A motorised thumb leaves a large opening where it meets the palm of a prosthetic hand. The opening must be closed against splashes and fingers, without holding the thumb back.

Datum: the centre of the opening's oval collar, on its foot; x forward along the hand.

- Collar: 41.5 mm along x by 37.5 mm, 3 mm high, with a groove at its foot 1.9 mm wide and 0.65 mm deep.
- Thumb neck: oval, 22.5 by 20.5 mm, ending in a groove of the same section. With the thumb 66 degrees from the open end of its swing and 17 degrees into its bend, the neck's end is 15.3 mm forward, 41 mm up and 10.5 mm toward the little finger, and points forward, 28 degrees off x.
- The thumb swings through 90 degrees about an axis along x, 3.7 mm above the foot and 3.9 mm toward the little finger, and bends through 55 degrees about an axis square to the first, 16 mm from it and 2.5 mm behind the datum.
- The drive can spare little torque for stretching.
- It comes off for service without tools.
- Skin contact and sweat; 300 a year.

Stretching a plain tube over 90 degrees of swing would load the motor all the time. A bellows unfolds instead, so I mould one in soft neoprene with a 1.2 mm wall. It is pressed round a core, and is soft enough to be peeled off over its own folds.

The sleeve is moulded to the thumb position given, 66 degrees from the open end, so most of the movement from there is opening. Four ribs lie between collar and neck. Their creases are 1.7 mm deep at the rear and on the outer side, 2.3 to 3 mm at the front, and 2.8 to 4.2 mm on the palm side. That side has to pay out the most length when the hand opens.

Each end has an inner bead 0.8 mm high and 1.6 mm wide. It is stretched over the collar or the neck and snaps into the groove. No glue or clamp is needed, and the cuff rolls back by hand.

The part in CadQuery (millimetres):

```python
"""Thumb sleeve, in the hand's frame: origin at the wrist, X to the fingertips, Y to the palm, Z to the thumb side.

The centre of the collar's foot lies at (27.5, 15.3, 23.1); up from it leans 29 degrees from Y toward Z.
"""

import math
import cadquery as cq

THUMB = [  # from the bend axis along the thumb, Y toward its pad
    (12, -23.5, 1.5, -11.5, 11.5, (2.4, 2.4), -11),
    (26, -23.5, 1.5, -11.5, 11.5, (2.4, 2.4), -11),
    (42, -22, -1, -10, 10, (2.4, 2.3), -11.5),
    (55, -21.5, -1.5, -9.7, 9.7, (2.5, 2.2), -11.5),
    (64, -18.5, 1, -10, 10, (2.6, 2.1), -9),
    (71, -15.5, 2.5, -9.5, 9.5, (2.5, 2.1), -6.5),
]
SWING_Y, SWING_Z = 20.5, 21.5  # the thumb's swing axis, along X
SWING = 71
BEND_X, BEND_R = 25, 16  # the thumb's bend axis, along and away from the swing axis
BEND = 17
BEND_OPEN = 45
SEAT_AT, SEAT_SWING, SEAT_SHIFT = (16.5, 20), 61, -3.3
SLEEVE = [
    (5.5, 0.5, 49.5, 0.5, 20, SEAT_SWING, SEAT_SHIFT),
    (5.5, 4, 49.5, 4, 20, SEAT_SWING, SEAT_SHIFT),
    (4.5, 11, 48.5, 9, 18, 64, -1.5),
    (4, 18, 47, 14, 16.5, 67, -0.5),
    (4.5, 25, 45.3, 19, 15.3, 69, 0),
    (7, 32, 44, 23, 14.3, 70, 0),
    (13, 39.5, 43.3, 26, 13.3, SWING, 0),
    (24, 46.5, 43.8, 28, 12.2, SWING, 0),
]
CUFF_FROM, CUFF_TO = 22, 26  # along the thumb
SLEEVE_RIBS, RIB_DEPTH = 4, 1.7
PALM_FOLDS = (2.8, 4.2, 4, 3.5)  # the folds deepen toward the palm, where they pay out as the hand opens
SLEEVE_WALL = 1.2
SLEEVE_BEAD = 0.7
BEAD_WIDTH = 1.6
CREASE_LAND = 0.24


def polar(radius, angle):
    return radius * math.cos(math.radians(angle)), radius * math.sin(math.radians(angle))


def outline(y0, y1, z0, z1, back, palm, mid, count):
    """Evenly spaced points (y, z) round a superellipse, from the middle of its palm side."""
    fine = []
    for k in range(721):
        c, s = polar(1, k / 2)
        power, high = (2 / palm, y1 - mid) if c > 0 else (2 / back, y0 - mid)
        fine.append((mid + high * abs(c) ** power, (z0 + z1) / 2 + (z1 - z0) / 2 * math.copysign(abs(s) ** power, s)))
    run = [0]
    for a, b in zip(fine, fine[1:]):
        run.append(run[-1] + math.dist(a, b))
    points, i = [], 0
    for k in range(count):
        s = run[-1] * k / count
        while run[i + 1] <= s:
            i += 1
        t = (s - run[i]) / (run[i + 1] - run[i])
        points.append(tuple(a + (b - a) * t for a, b in zip(fine[i], fine[i + 1])))
    return points


def inset(points, wall):
    ways = [(b[0] - a[0], b[1] - a[1]) for a, b in zip(points[-1:] + points[:-1], points[1:] + points[:1])]
    return [(y - wall * dz / math.hypot(dy, dz), z + wall * dy / math.hypot(dy, dz)) for (y, z), (dy, dz) in zip(points, ways)]


def hoop(points):
    """A closed spline through the points, in two halves."""
    p, half = [cq.Vector(q) for q in points] * 2, len(points) // 2
    way = lambda k: ((p[k + 1] - p[k - 1]) * 8 - (p[k + 2] - p[k - 2])) * (1 / 12)
    return cq.Wire.assembleEdges([
        cq.Edge.makeSpline(p[k:k + half + 1], tangents=[way(k), way(k + half)], parameters=list(range(half + 1)), scale=False)
        for k in (0, half)
    ])


def row_at(rows, x):
    """The row at x, on curves that pass through the given rows and never overshoot them."""
    flat = [(*r[:5], *r[5], r[6]) for r in rows]
    rates = [[(v - u) / (b[0] - a[0]) for u, v in zip(a, b)] for a, b in zip(flat, flat[1:])]
    slopes = [rates[0], *([2 * p * q / (p + q) if p * q > 0 else 0 for p, q in zip(a, b)] for a, b in zip(rates, rates[1:])), rates[-1]]
    k = min(max(sum(r[0] <= x for r in flat) - 1, 0), len(flat) - 2)
    h = flat[k + 1][0] - flat[k][0]
    t = (x - flat[k][0]) / h
    return [(1 + 2 * t) * (1 - t) ** 2 * a + t * (1 - t) ** 2 * h * p + t * t * (3 - 2 * t) * b + t * t * (t - 1) * h * q
            for a, b, p, q in zip(flat[k], flat[k + 1], slopes[k], slopes[k + 1])]


def swing_plane(angle, about=(SWING_Y, SWING_Z)):
    """X along the swing axis, Y out along the thumb base."""
    c, s = polar(1, angle)
    return cq.Plane(origin=(0, *about), xDir=(1, 0, 0), normal=(0, -c, s))


def thumb_on_base(bend):
    return cq.Location((BEND_X, BEND_R, 0), (0, 0, 1), BEND_OPEN - bend) * cq.Location((0, 0, 0), (1, 0, 0), 180)


THUMB_IN_HAND = cq.Location(swing_plane(SWING)) * thumb_on_base(BEND)


def sleeve_hoop(x0, r0, x1, r1, half, angle, shift, wall=0, palm_fold=0):
    length = math.hypot(x1 - x0, r1 - r0)
    points = inset(outline(0, length - palm_fold / 2, palm_fold - half, half, 2.4, 2.4, length / 2, 24), wall)
    plane = swing_plane(angle, SEAT_AT)
    return hoop([plane.toWorldCoords((x0 + (x1 - x0) * u / length, r0 + (r1 - r0) * u / length, w - shift)) for u, w in points])


def sleeve_hoops(wall=0, share=0.5):
    """Crests and creases in turn; a crease lies this share of the way to the next crest."""
    cuff = []
    for x in (CUFF_FROM, CUFF_TO):
        _, y0, y1, _, half, *_ = row_at(THUMB, x)
        rear, front = (
            swing_plane(SWING, SEAT_AT).toLocalCoords(cq.Vector((THUMB_IN_HAND * cq.Location((x, y, 0))).toTuple()[0]))
            for y in (y0, y1)
        )
        cuff.append((rear.x, rear.y, front.x, front.y, half, SWING, -rear.z))
    crests, hoops = SLEEVE + cuff, []
    for k, (a, b) in enumerate(zip(crests, crests[1:])):
        fold = RIB_DEPTH if 0 < k <= SLEEVE_RIBS else RIB_DEPTH / 3 if k == SLEEVE_RIBS + 1 else 0
        hoops += [sleeve_hoop(*a, wall), sleeve_hoop(*(u + share * (v - u) for u, v in zip(a, b)), wall + fold, PALM_FOLDS[k - 1] - fold if 0 < k <= SLEEVE_RIBS else 0)]
    return hoops + [sleeve_hoop(*crests[-1], wall)]


def sleeve_body(wall=0):
    """Skirt, ribs, knee and cuff, each a loft from crease to crease. Inside, the ribs have straight flanks, and a land backs each crease."""
    hoops, knee = sleeve_hoops(wall), 2 * SLEEVE_RIBS + 3
    if wall:
        below, above = (sleeve_hoops(wall, 0.5 + side * CREASE_LAND / 2) for side in (-1, 1))
        ribs = [cq.Solid.makeLoft([hoops[2], *(h for k in range(3, knee, 2) for h in (below[k], above[k], hoops[k + 1])), hoops[knee]], True)]
    else:
        ribs = [cq.Solid.makeLoft(hoops[max(k - 2, 2):k + 1]) for k in range(3, knee + 1, 2)]
    lofts = [cq.Solid.makeLoft(hoops[:3]), *ribs, cq.Solid.makeLoft(hoops[knee:-2]), cq.Solid.makeLoft(hoops[-3:])]
    sides = [f for part in lofts for f in part.Faces() if f.geomType() != "PLANE"]
    ends = [cq.Face.makeFromWires(hoops[0]), cq.Face.makeFromWires(hoops[-1])]
    return cq.Solid.makeSolid(cq.Shell.makeShell(sides + ends))


def neck_band(outer, inner, x0, x1):
    """A band round the thumb's neck, between two depths under its skin."""
    wires = [hoop([(x0, y, z) for y, z in inset(outline(*row_at(THUMB, CUFF_FROM)[1:], 24), depth)]) for depth in (outer, inner)]
    return cq.Solid.extrudeLinear(wires[0], wires[1:], cq.Vector(x1 - x0, 0, 0))


def sleeve_seat(wall, r0, r1):
    """The oval of the sleeve's skirt less a wall, between two heights over its seat."""
    x0, _, x1, _, *rest = SLEEVE[0]
    return cq.Solid.extrudeLinear(sleeve_hoop(x0, r0, x1, r0, *rest, wall), [], swing_plane(SEAT_SWING).yDir * (r1 - r0))


def sleeve_beads():
    """One bead is stretched into the groove of the palm's collar, the other into that of the thumb's neck; the sleeve rolls back for service."""
    foot = SLEEVE[0][1] + 0.2
    skirt = cq.Workplane(obj=sleeve_seat(SLEEVE_WALL / 2, foot, foot + BEAD_WIDTH)).cut(
        cq.Workplane(obj=sleeve_seat(SLEEVE_WALL + SLEEVE_BEAD + 0.1, 0, 9))
    )
    neck = neck_band(SLEEVE_WALL / 2, SLEEVE_WALL + SLEEVE_BEAD + 0.1, CUFF_TO - BEAD_WIDTH - 0.2, CUFF_TO - 0.2)
    return skirt, cq.Workplane(obj=neck.moved(THUMB_IN_HAND))


sleeve = cq.Workplane(obj=sleeve_body()).cut(cq.Workplane(obj=sleeve_body(SLEEVE_WALL)))
for bead in sleeve_beads():
    sleeve = sleeve.union(bead)

result = sleeve
```
